- One of two identical jaws of a hand tool that clamps and folds sheet steel; 60,000 a year.
- Datum: the pivot axis, which lies in the clamping plane. The second jaw is this one turned over about the tool's long axis, on the same 7.9 mm pin.
- Clamping face: 152.4 mm wide and 31.75 mm deep, its front edge 45 mm ahead of the pivot. The user must read sheet depth in 6.35 mm steps.
- Link pin: 6.4 mm, 17.5 mm behind the pivot and 14.5 mm above the clamping plane. It sits in a handle with walls 12.4 mm apart.
- At the pivot both jaws together may fill 11.9 mm.
- Each jaw opens 8.5° from the middle line, and the jaws themselves must end that travel.
- Worst loads: 3.2 kN at the link pin, held by 1.9 kN from the sheet at mid-depth or 4.2 kN at the rear of the face; the pivot then carries 5.1 or 7.4 kN.
- Outdoor use; must not score paint.

High load on a thin joint calls for a tough steel that hardens through: 42CrMo4, drop forged with 6° draft, then milled, hardened and ground on the face. Zinc plating keeps off rust outdoors; the jaw is baked straight after it, to drive out hydrogen that could crack the hardened steel.

Two identical jaws on one pin means a half-lap. Each keeps a lobe 5.95 mm thick and 9 mm in radius, beside a recess of 10.75 mm radius for its partner. The recess floor has an R1.5 corner that begins at 9.25 mm, just outside that lobe. The recess opens towards the other jaw, leaning 27° forward, away from the lobe's root, the most stressed place.

The plate grows from 3 mm at the rim to about 10 mm at the rear middle, following the bending moment. Four forged notches in each end mark the depth.

Grinding takes 1 mm off the face, and with it the forging's whole R0.8 lower edge. That alone would leave the face with sharp, square edges, which score paint. So they are rounded to 0.8 mm again, like the rest of the rim and also at the notches, after grinding and before plating.

The neck is milled to 12 mm, which leaves 0.2 mm to each handle wall. The link pin then bears at 3.2 kN / (6.4 × 12) = 42 MPa. Heels behind the pivot meet at 8.5° and stop the opening.

CAD program (FreeCAD, mm):

```python
"""Jaw."""

import FreeCAD as App
import Part
from FreeCAD import Vector
from math import acos, atan2, cos, degrees, radians, sin, sqrt, tan

JAW_LINK = (17.5, 14.5)  # link pivot on a jaw, from the jaw pivot
JAW_OPEN = 8.5  # angle of each jaw from the middle line
PIVOT_HOLE, LINK_HOLE, PLAY = 8, 6.5, 0.1  # reamed holes on ground shanks, oiled
JAW_WIDTH, JAW_DEPTH, JAW_FRONT = 152.4, 31.75, -45
JAW_REAR = JAW_FRONT + JAW_DEPTH
RIM, RIM_R, CORNER_R = 3, 0.8, 2
FRONT_SLOPE, END_SLOPE = 12.5, 6  # facets of the back
NOTCHES, NOTCH_PITCH, NOTCH_R, NOTCH_DEPTH = 4, 6.35, 1.3, 1
NECK, NECK_SLOPE, NECK_R, ROOT_R = 12, 19, 3, 3
NECK_ROOT = JAW_REAR + 0.5
LOBE_R, RECESS_R, TAIL_R = 9, 10.75, 5.5
FLOOR_R, RECESS_LEAN = 1.5, 27  # the recess has a round floor corner, and opens forward, away from the root of the lobe
TAIL_TIP = (JAW_LINK[0] + TAIL_R, JAW_LINK[1])
HEEL = 14.5  # this far behind the pivot the heels meet and end the opening
RUNOUT_X, RUNOUT_R, RUNOUT_DEPTH = -11.75, 4, 0.2  # blend from the ground clamping face into the lobe
DRAFT, FACE_STOCK, NECK_STOCK = 6, 1, 1.4  # of the forging


def polar(r, angle):
    return Vector(r * cos(radians(angle)), 0, r * sin(radians(angle)))


def slope(angle):
    return tan(radians(angle))


def line(start, end):
    return Part.LineSegment(start, end).toShape()


def arc(start, middle, end):
    return Part.Arc(start, middle, end).toShape()


def tangent_arc(start, tangent, end):
    """Arc that leaves the start along a unit tangent."""
    chord = end - start
    way = tangent + Vector(chord).normalize()
    return arc(start, start + way * (chord.Length / way.Length ** 2), end)


def polygon(points):
    return Part.Face(Part.makePolygon(points + points[:1]))


def slot(start, end, radius):
    """Face of a slot in the XZ plane, between the centres of its ends."""
    ahead = (end - start).normalize() * radius
    side = Vector(-ahead.z, 0, ahead.x)
    return Part.Face(Part.Wire([
        line(start + side, end + side),
        arc(end + side, end + ahead, end - side),
        line(end - side, start - side),
        arc(start - side, start - ahead, start + side),
    ]))


def drafted_prism(plan, bottom, top):
    """Prism that narrows upwards, on a counterclockwise plan of square corners (x, y, radius)."""
    corners = [Vector(x, y, bottom) for x, y, r in plan]
    inset = (top - bottom) * slope(DRAFT)
    low, high, faces = [], [], []
    for k, (x, y, r) in enumerate(plan):
        back = (corners[k - 1] - corners[k]).normalize()
        ahead = (corners[(k + 1) % len(plan)] - corners[k]).normalize()
        axis = ahead.cross(back)  # up at outer corners, down at inner ones
        centre = corners[k] + (back + ahead) * r
        for ring, z, radius in ((low, bottom, r), (high, top, r - inset * axis.z)):
            middle = Vector(centre.x, centre.y, z)
            ring.append((
                middle - ahead * radius,
                middle - (back + ahead) * (radius * sqrt(0.5)),
                middle - back * radius,
            ))
        faces.append(line(low[k][0], high[k][0]).revolve(centre, axis, 90))
    for k in range(len(plan)):
        faces.append(polygon([low[k - 1][2], low[k][0], high[k][0], high[k - 1][2]]))
    for ring in (low, high):
        edges = []
        for k in range(len(plan)):
            edges += [line(ring[k - 1][2], ring[k][0]), arc(*ring[k])]
        faces.append(Part.Face(Part.Wire(edges)))
    return Part.Solid(Part.Shell(faces))


def grown(core, amount):
    """The core offset to full size, with every edge round."""
    skin = core.Solids[0].makeOffsetShape(amount, 1e-4, inter=True)
    return Part.Solid(skin.Shells[0])


def forged_neck():
    """Lobe, heel and tail, drafted both ways from a parting that climbs to the tip of the tail."""
    link = Vector(JAW_LINK[0], 0, JAW_LINK[1])
    heel = polar(HEEL, JAW_OPEN) + polar(NECK_R, 90 + JAW_OPEN)
    lobe, tail, floor, reach = LOBE_R - NECK_R, TAIL_R - NECK_R, NECK_R - FACE_STOCK, heel - link
    top = link + polar(tail, 90 + NECK_SLOPE)
    under = link + polar(tail, degrees(atan2(reach.z, reach.x) + acos(tail / reach.Length)))
    root = top - polar(34, NECK_SLOPE)
    # the throat is a round between the floor and the lobe
    throat_r = NECK_R + ROOT_R
    throat = Vector(-sqrt((lobe + throat_r) ** 2 - (throat_r - floor) ** 2), 0, floor - throat_r)
    throat_end = throat * (lobe / (lobe + throat_r))
    half = NECK / 2 + NECK_STOCK - NECK_R
    root_floor, throat_start = Vector(root.x, 0, floor), Vector(throat.x, 0, floor)
    lobe_end = Vector(lobe, 0, 0)
    side = Part.Face(Part.Wire([
        line(top, root),
        line(root, root_floor),
        line(root_floor, throat_start),
        tangent_arc(throat_start, Vector(1, 0, 0), throat_end),
        arc(throat_end, Vector(0, 0, -lobe), lobe_end),
        tangent_arc(lobe_end, Vector(0, 0, 1), heel),
        line(heel, under),
        arc(under, link + Vector(tail, 0, 0), top),
    ]))
    side.translate(Vector(0, NECK, 0))
    side = side.extrude(Vector(0, -2 * NECK, 0))
    diamond = polygon([
        Vector(JAW_REAR, half, 0),
        Vector(JAW_REAR, 0, half / slope(DRAFT)),
        Vector(JAW_REAR, -half, 0),
        Vector(JAW_REAR, 0, -half / slope(DRAFT)),
    ])
    drafted = diamond.extrude(Vector(TAIL_TIP[0] - JAW_REAR, 0, TAIL_TIP[1]))
    return grown(side.common(drafted), NECK_R)


def jaw_forging():
    """The jaw with the forging's stock on the neck; the plate has the lower edge that is rounded after grinding."""
    front, rear, end = JAW_FRONT + RIM_R, JAW_REAR - RIM_R, JAW_WIDTH / 2 - RIM_R
    stub_end, stub = rear + 2 * ROOT_R, (NECK + 0.5) / 2 - RIM_R
    corner_r, root_r = CORNER_R - RIM_R, ROOT_R + RIM_R
    plan = [
        (front, -end, corner_r), (rear, -end, corner_r), (rear, -stub, root_r), (stub_end, -stub, corner_r),
        (stub_end, stub, corner_r), (rear, stub, root_r), (rear, end, corner_r), (front, end, corner_r),
    ]
    rim, floor = RIM - RIM_R, RIM_R - 0.01  # the round dips 0.01 below the clamping face, for a clean cut
    front_facet = polygon([
        Vector(JAW_FRONT, JAW_WIDTH, -RIM),
        Vector(0, JAW_WIDTH, -RIM),
        Vector(0, JAW_WIDTH, rim - JAW_FRONT * slope(FRONT_SLOPE)),
        Vector(JAW_FRONT, JAW_WIDTH, rim),
    ]).extrude(Vector(0, -2 * JAW_WIDTH, 0))
    end_facets = polygon([
        Vector(JAW_FRONT, -JAW_WIDTH / 2, -RIM),
        Vector(JAW_FRONT, JAW_WIDTH / 2, -RIM),
        Vector(JAW_FRONT, JAW_WIDTH / 2, rim),
        Vector(JAW_FRONT, 0, rim + JAW_WIDTH / 2 * slope(END_SLOPE)),
        Vector(JAW_FRONT, -JAW_WIDTH / 2, rim),
    ]).extrude(Vector(2 * JAW_DEPTH, 0, 0))
    notches = [
        Part.makeCone(
            NOTCH_R + RIM_R - RIM * slope(DRAFT),
            NOTCH_R + RIM_R + RIM * slope(DRAFT),
            2 * RIM,
            Vector(JAW_FRONT + NOTCH_PITCH * (k + 1), side * (JAW_WIDTH / 2 + NOTCH_R - NOTCH_DEPTH), -RIM),
        )
        for side in (1, -1)
        for k in range(NOTCHES)
    ]
    core = drafted_prism(plan, floor, 10).common(front_facet).common(end_facets).cut(notches)
    return grown(core, RIM_R).fuse(forged_neck())


def recess():
    """The room for the other jaw's lobe."""
    room = slot(Vector(0, 0, 0), polar(2 * RECESS_R, -90 - RECESS_LEAN), RECESS_R)
    room.translate(Vector(0, PLAY / 2, 0))
    room = room.extrude(Vector(0, -NECK, 0))
    floor_edges = [e for e in room.Edges if all(v.Y > 0 for v in e.Vertexes)]
    return room.makeFillet(FLOOR_R, floor_edges)


# clamping face with its run-out, pivot holes
across = Vector(0, 2 * JAW_WIDTH, 0)
runout = slot(
    Vector(RUNOUT_X, -JAW_WIDTH, RUNOUT_DEPTH - 2 * LOBE_R + RUNOUT_R),
    Vector(RUNOUT_X, -JAW_WIDTH, RUNOUT_DEPTH - RUNOUT_R),
    RUNOUT_R,
).extrude(across)
ground = Part.makeBox(
    2 * JAW_DEPTH, 2 * JAW_WIDTH, LOBE_R, Vector(RUNOUT_X - 2 * JAW_DEPTH, -JAW_WIDTH, -LOBE_R)
).multiFuse([
    runout,
    Part.makeCylinder(PIVOT_HOLE / 2, 2 * JAW_WIDTH, Vector(0, -JAW_WIDTH, 0), across),
    Part.makeCylinder(LINK_HOLE / 2, 2 * JAW_WIDTH, Vector(JAW_LINK[0], -JAW_WIDTH, JAW_LINK[1]), across),
])

# flanks of the neck
flank = Part.makeBox(50, 20, 60, Vector(NECK_ROOT, NECK / 2, -30))
flank = flank.makeFillet(ROOT_R, [e for e in flank.Edges if e.BoundBox.ZLength > 1])

result = (
    jaw_forging()
    .cut(ground)
    .cut(flank)
    .cut(flank.mirror(Vector(0, 0, 0), Vector(0, 1, 0)))
    .cut(recess())
    .removeSplitter()
)
Part.show(result)
```
